Behind each soft bumper of a warehouse cart lies a stiff member that passes blows to the chassis. One design serves front and rear: 400 a year.

Origin: cart centreline, at mid-height on the back face of the bumper's rail. x runs across.

- The rail's back is curved to a radius of 901.5 mm, centred behind the origin. It takes M5 bolts at x = ±65 and ±195 mm, and a cable in a 9 mm grommet at x = 130 mm.
- 5 mm chassis plates reach the member from behind at x = ±92 to 97 and ±205 to 210 mm.
- At the rear, 1.5 mm panels curved to 894.5 mm inside radius stand on its top from x = ±101 to ±206 mm.
- The body's opening is 444 mm wide and ends 11.5 mm above the origin.
- Casters sweep 64 mm round points 121.5 mm behind the origin, at x = ±170 mm.
- Blow: 2,200 N from ahead, anywhere from the middle to x = ±200 mm.

The member needs a curved face for the rail, a flat top for the panels and bending strength between the plates. Square S235 tube, 20 × 20 × 2 mm, gives all three. It is rolled so that its outer face has the rail's 901.5 mm radius.

The longest span is 184 mm, between the inner plates. As a simple beam it sees 2,200 × 184/4 = 101 N m on about 725 mm³: 140 MPa against 235 MPa.

The 9 mm cable hole weakens the walls, but it lies between two plates only 108 mm apart. A blow right on it gives 50 N m on about 430 mm³, 116 MPa.

The top is 10 mm above the middle, 1.5 mm below the opening's edge. The ends stop near x = ±218 mm, so they pass the opening and overhang the outer plates by only 8 mm. All holes are drilled in a jig after rolling, square to the curve.

CAD program (build123d, mm):

```python
"""Bumper beam. Square tube, rolled to the bow; the bumper's rail is bolted through it. The origin here lies 381.5 mm behind the brief's, and -y points ahead"""

import math
from build123d import *

LENGTH = 760
BOW_R = 900
BOW_Y = BOW_R - LENGTH / 2
RAIL_SCREW_X, RAIL_CABLE_X, CABLE_HOLE = (-195, -65, 65, 195), 130, 9
BUMPER_GAP = 1.5
BEAM_ANGLE = 28
BUMPER_R = BOW_R + BUMPER_GAP
TUBE = 20
TUBE_WALL = 2
TUBE_R = 3
CLEAR = {3: 3.4, 4: 4.5, 5: 5.5, 6: 6.6, 8: 9, 10: 10.5}
UP = (0, 0, 1)


def facing(origin, normal, across=None):
    """A place whose z points along normal."""
    return Location(Plane(origin, x_dir=across, z_dir=normal))


def on_bow(x, z, depth=0):
    """A place on the bowed front, z outward and y up."""
    a = math.asin(x / BOW_R)
    out = Vector(math.sin(a), -math.cos(a), 0)
    return facing(Vector(0, BOW_Y, z) + out * (BOW_R - depth), out, (math.cos(a), math.sin(a), 0))


def bow_section(angle):
    """The upright plane at the start of an arc of the bow that spans angle; x runs outward from the bumper's beam."""
    out = Vector(-math.sin(math.radians(angle / 2)), -math.cos(math.radians(angle / 2)), 0)
    return Plane(Vector(0, BOW_Y, 0) + out * BUMPER_R, x_dir=out, z_dir=out.cross(Vector(UP)))


with BuildPart() as part:
    with BuildSketch(bow_section(BEAM_ANGLE)):
        with Locations((-TUBE / 2, 0)):
            RectangleRounded(TUBE, TUBE, TUBE_R)
            RectangleRounded(TUBE - 2 * TUBE_WALL, TUBE - 2 * TUBE_WALL, TUBE_R - TUBE_WALL, mode=Mode.SUBTRACT)
    revolve(axis=Axis((0, BOW_Y, 0), UP), revolution_arc=BEAM_ANGLE)
    for places, d in ((RAIL_SCREW_X, CLEAR[5]), ([RAIL_CABLE_X], CABLE_HOLE)):
        with Locations(*[on_bow(x, 0) for x in places]):
            Cylinder(d / 2, 3 * TUBE, mode=Mode.SUBTRACT)

result = part.part
```
